Grippers bolt to this piece at the end of a robot's wrist, so its outer face must follow ISO 9409-1-200-6-M12: Ø250 outside, six M12 threads on Ø200, a Ø125 H7 pilot and a Ø12 H7 dowel hole. Behind it the reducer's turning carrier is Ø176 with twelve M10 threads and an 8 mm dowel on Ø150, and measured from the carrier's face the fixed Ø190 case begins 8 mm back. It carries 500 kg with its centre 200 mm beyond the tool face and up to 4 kN m of twist, amid dust and coolant; 150 a year are made.

The piece is round and highly loaded, so it is turned from a forged 42CrMo4 ring and blackened. With 5 mm to turn off all round the ring starts at Ø260, too large for a 250 mm lathe.

The tool face stands 22 mm in front of the carrier. The rim reaches 6 mm back over the carrier's edge, which centres the flange and makes the rim 28 mm thick where the M12 threads run through. It still clears the fixed case by 2 mm. The gripper's screws must end within those 28 mm: the threads reach in to Ø188, so a screw that stands out 2 mm behind the rim strikes the Ø190 case.

The twelve M10 heads sit in counterbores whose floors lie 11 mm below the tool face. They end 1 mm below it, so any flat tool plate fits over them. At 48 kN each and a friction of 0.12 they hold 12 × 48 × 0.12 × 0.075 = 5.2 kN m, more than the 4 asked. The load's own moment at the carrier's face, 22 mm behind the tool face, is 500 × 9.81 × 0.222 = 1.09 kN m. It pulls at the outermost screw with 2 × 1.09 / (12 × 0.075) = 2.4 kN, little beside its 48.

The pilot ends 8 mm below the tool face, and an Ø80 hole lightens the middle. A Ø6 hole in the rim marks the axis's zero.

The model, in build123d:

```python
"""Tool flange."""

import math
from dataclasses import dataclass
from build123d import *

STOCK = 4  # machining allowance on cast faces
LEAD = 1  # lead-in chamfers
RECESS = 6  # depth of the seat that centres a reducer's carrier
THREADS = {3: (0.5, 3.4, 5.5, 6.5, 2.5), 4: (0.7, 4.5, 7, 8, 3), 6: (1, 6.6, 10, 11, 5), 8: (1.25, 9, 13, 15, 6), 10: (1.5, 11, 16, 18, 8),
           12: (1.75, 13.5, 18, 20, 10), 16: (2, 17.5, 24, 26, 14), 20: (2.5, 22, 30, 34, 17)}
TAP_DRILLS = {3: 2.5, 4: 3.3, 6: 5, 8: 6.8, 10: 8.5, 12: 10.2, 16: 14, 20: 17.5}
SCREW_LENGTHS = (6, 8, 10, 12, 16, 20, 25, 30, 35, 40, 45, 50, 55, 60, 65, 70, 80, 90, 100, 110, 120, 130, 140, 150, 160)
HARD_DOWEL, HARD_DOWEL_FIT = (20, 45), (0.01, -0.03)  # a 20 x 45 dowel to ISO 8734, and what pin (m6) and hole (P7) differ from 20; this flange has none
FLIP = Rot(180, 0, 0)


def far(y, x=0, z=0):
    return Location(Plane((x, y, z), (-1, 0, 0), (0, 1, 0)))


def top(z, x=0, y=0):
    return Pos(x, y, z)


def polar(radius, angle, u=0, v=0):
    return u + radius * math.cos(math.radians(angle)), v + radius * math.sin(math.radians(angle))


def ring_of(count, radius, start=0, without=()):
    return tuple(polar(radius, start + 360 * k / count) for k in range(count) if k not in without)


CENTRE = ((0, 0),)


@dataclass
class Seat:
    """A round milled face or bore, depth below the face at. spigot: (diameter, height) left standing in its middle;
    ground: the bore is finished to H6, or the spigot to g6; keep: the diameter inside which a ring-shaped face stays as cast."""
    name: str
    at: Location
    d: float
    depth: float = 0
    lead: float = 0
    over: float = 10
    spigot: tuple = None
    points: tuple = CENTRE
    ground: bool = False
    keep: float = 0

    def solids(self):
        r = self.d / 2
        if self.spigot:
            s, h = self.spigot[0] / 2, self.spigot[1]
            profile = [(s, 0), (r, 0), (r, h + self.over), (s - LEAD, h + self.over), (s - LEAD, h), (s, h - LEAD)]
        elif self.lead:
            profile = [(0, -self.depth), (r, -self.depth), (r, -self.lead), (r + self.lead, 0), (r + self.lead, 0.5), (0, 0.5)]
        else:
            profile = [(self.keep / 2, -self.depth), (r, -self.depth), (r, self.over), (self.keep / 2, self.over)]
        return [spun(profile, self.at * Pos(*p)) for p in self.points]


@dataclass
class Holes:
    """Drilled holes; tap: (diameter, pitch, depth); ream: finished to d; sink: diameter of a 90 degree countersink."""
    name: str
    at: Location
    points: tuple
    d: float
    depth: float
    tap: tuple = None
    ream: bool = False
    sink: float = 0

    @property
    def drill(self):
        return round(self.d, 1) - self.ream * (0.2 if self.d <= 13 else 0.5)

    def solids(self):
        r, tip = self.d / 2, self.drill / 2
        wall = [(r, 3)]
        if self.tap:
            wall = [(self.tap[0] / 2, 3), (self.tap[0] / 2, -self.tap[2]), (r, -self.tap[2])]
        if self.sink:
            wall = [(self.sink / 2, 0.2), (self.sink / 2, 0), (r, r - self.sink / 2)]
        floor = [(r, -self.depth)] if self.ream else []
        hole = spun([(0, wall[0][1]), *wall, *floor, (tip, -self.depth), (0, -self.depth - 0.6 * tip)])
        return [self.at * Pos(*p) * hole for p in self.points]

    def threads(self):
        ends = [[list((self.at * Pos(*p, z)).position) for z in (0, -self.tap[2])] for p in self.points] if self.tap else []
        return [{"male": False, "d": self.tap[0], "pitch": self.tap[1], "from": a, "to": b} for a, b in ends]


def tapped(name, at, points, size, depth):
    pitch = THREADS[size][0]
    return Holes(name, at, points, TAP_DRILLS[size], math.ceil(depth + 2.5 * pitch), (size, pitch, depth))


def zero_mark(at):
    """For a sighting pin: at an axis's zero it stands in one plane with the pin across the joint."""
    return Holes("zero mark", at, CENTRE, 6, 8, ream=True)


@dataclass
class Bolting:
    """Screws that clamp a piece of that thickness onto a face; pins: where its dowels stand; deeper: for threads that run through; engaged: least length in the thread, in diameters."""
    size: int
    points: tuple
    thick: float
    sunk: float = 0
    kind: str = "ISO4762"
    dowel: int = 0
    pins: tuple = ()
    deeper: float = 0
    engaged: float = 1.4

    @property
    def grip(self):
        return self.thick - self.sunk

    @property
    def length(self):
        return next(v for v in SCREW_LENGTHS if v >= self.grip + self.engaged * self.size)

    @property
    def depth(self):
        return math.ceil(self.length - self.grip + 2 * THREADS[self.size][0] + self.deeper)

    def dowel_holes(self, at):
        tight = HARD_DOWEL_FIT[1] if self.dowel == HARD_DOWEL[0] else 0
        return [Holes("dowel holes", at, self.pins, self.dowel + tight, self.dowel + 5, ream=True, sink=self.dowel + 1)] if self.dowel else []

    def threaded(self, at):
        return [tapped(f"M{self.size} threads", at, self.points, self.size, self.depth), *self.dowel_holes(at)]

    def clear(self, at, spot=False):
        _, hole, _, bore, _ = THREADS[self.size]
        heads = [Seat(f"M{self.size} head seats", at * Pos(0, 0, self.thick), bore, self.sunk, over=20 if spot else 1, points=self.points)] if spot or self.sunk else []
        sink = 2.24 * self.size * (self.kind == "ISO10642")
        reamed = self.thick + STOCK if len(self.pins) > 1 else self.dowel + 5  # the holes of a pair run through, to be reamed with the piece below
        return [*heads, Holes(f"M{self.size} clearance", at * Pos(0, 0, self.grip), self.points, hole, self.grip + 0.5, sink=sink),
                *[Holes("dowel hole", at * Pos(*p) * FLIP, CENTRE, self.dowel, reamed, ream=True, sink=self.dowel + 1) for p in self.pins]]


def bolt_ring(size, count, radius, thick, sunk=0, dowel=0, deeper=0):
    return Bolting(size, ring_of(count, radius), thick, sunk, dowel=dowel, pins=(polar(radius, 180 / count + 360 / count * (count // 4)),) if dowel else (), deeper=deeper)


@dataclass(eq=False)
class Reducer:
    """A two-stage cycloidal reducer with its main bearings: the carrier's face on z = 0, the rest toward -z."""
    name: str
    sold_as: str
    kg: float
    ratio: float
    length: float
    flange: tuple  # of the case: diameter, from, to
    case_d: float
    carrier_d: float
    sun_d: float
    carrier_bolts: Bolting
    case_bolts: Bolting
    seal_r: float  # of the O-ring in the carrier's face: between the grease and whatever leads outside
    collar: float = 0  # the flange's rim rises this far between the screw heads

    @property
    def case_face(self):
        return Pos(0, 0, -self.flange[2])

    def carrier_seat(self, at, land, spot=True, ground=False):
        mouth = at * Pos(0, 0, -RECESS) * FLIP
        return [Seat("carrier land", mouth, land), Seat("carrier seat", mouth, self.carrier_d, RECESS, LEAD, ground=ground), *self.carrier_bolts.clear(at, spot)]

    def case_seat(self, at, land, over=10):
        face = at * self.case_face
        return [Seat("case land", face, land, over=over), Seat("case seat", face, self.case_d, self.length - self.flange[2] + 2, 0.5), *self.case_bolts.threaded(face)]


def chamfered(corners, size=LEAD):
    """A turned profile (radius, z) with its square outer edges broken."""
    points = [Vector(*c) for c in corners]
    hand = sum(p.cross(q).Z for p, q in zip(points, points[1:] + points[:1]))
    out = []
    for a, p, b in zip(points[-1:] + points[:-1], points, points[1:] + points[:1]):
        come, go = p - a, b - p
        if p.X > 0 and come.cross(go).Z * hand > 0 and abs(come.dot(go)) < 1e-9 and min(come.length, go.length) > 2.5 * size:
            out += [p - come.normalized() * size, p + go.normalized() * size]
        else:
            out.append(p)
    return [(round(p.X, 4), round(p.Y, 4)) for p in out]


J6_REDUCER = Reducer("J6 reducer", "cycloidal reducer 232 x 96, ratio 121, 1600 N m", 20, 121, 96, (232, 26, 48), 190, 176, 40,
                     bolt_ring(10, 12, 75, 22, 11, dowel=8), bolt_ring(8, 20, 106, 22, dowel=8), 83.5, 9)
FLANGE_T = 22
TOOL_FLANGE = chamfered([(40, 0), (J6_REDUCER.carrier_d / 2, 0), (J6_REDUCER.carrier_d / 2, -RECESS), (125, -RECESS), (125, FLANGE_T), (87, FLANGE_T), (87, FLANGE_T - 1.5),
                         (62.5, FLANGE_T - 1.5), (62.5, FLANGE_T - 8), (40, FLANGE_T - 8)])
TOOL_CIRCLE = 100


def outline(corners, inset=0.0, radius=0):
    """A face bounded by straight lines and tangent arcs, drawn in by inset."""
    nodes = [(Vector(c[0], c[1]), c[2] if len(c) > 2 else radius, len(c) > 3) for c in corners]
    pairs = list(zip(nodes, nodes[1:] + nodes[:1]))
    hand = -1 if sum(a[0].cross(b[0]).Z for a, b in pairs) < -1e-6 else 1
    normals = []
    for (p, rp, round_p), (q, rq, round_q) in pairs:
        tilt = math.degrees(math.asin((rp * round_p - rq * round_q) / (q - p).length))
        normals.append((q - p).normalized().rotate(Axis.Z, hand * (tilt - 90)))
    arcs = []
    for k, (p, r, is_round) in enumerate(nodes):
        before, after = normals[k - 1], normals[k]
        bend = hand * math.degrees(math.atan2(before.cross(after).Z, before.dot(after)))
        bend = bend % 360 if is_round else bend
        middle, r = before.rotate(Axis.Z, hand * bend / 2), math.copysign(r, bend)
        if r == 0:
            arcs.append([p - middle * (inset / middle.dot(before))])
        else:
            centre = p if is_round else p - middle * (r / middle.dot(before))
            arcs.append([centre + n * (r - inset) for n in (before, middle, after)])
    edges = []
    for arc, following in zip(arcs, arcs[1:] + arcs[:1]):
        edges += [Edge.make_three_point_arc(*arc)] if len(arc) > 1 else []
        edges.append(Edge.make_line(arc[-1], following[0]))
    return Face(Wire(edges))


def spun(profile, at=Location()):
    """A profile (radius, height) turned about the z of a face."""
    return at * Solid.revolve(Plane.XZ * outline(profile), 360, Axis.Z)


def machined(blank, features):
    with BuildPart() as piece:
        add(blank)
        if features:
            add([solid for feature in features for solid in feature.solids()], mode=Mode.SUBTRACT, clean=False)
    return piece.part


FLANGE_CUTS = [*J6_REDUCER.carrier_bolts.clear(top(0)), tapped("tool threads", top(FLANGE_T), ring_of(6, TOOL_CIRCLE), 12, FLANGE_T + RECESS + 4),
               Holes("tool dowel", top(FLANGE_T), ((0, TOOL_CIRCLE),), 12, 15, ream=True, sink=13), zero_mark(far(125, 0, 8))]


def spot(at, x=0, y=0, z=0):
    return [round(v, 3) for v in (at * Pos(x, y, z)).position]


profile = TOOL_FLANGE
features = FLANGE_CUTS

with BuildPart() as blank:
    with BuildSketch(Plane.XZ):
        add(outline(profile))
    revolve(axis=Axis.Z)

result = machined(blank.part, features)
```
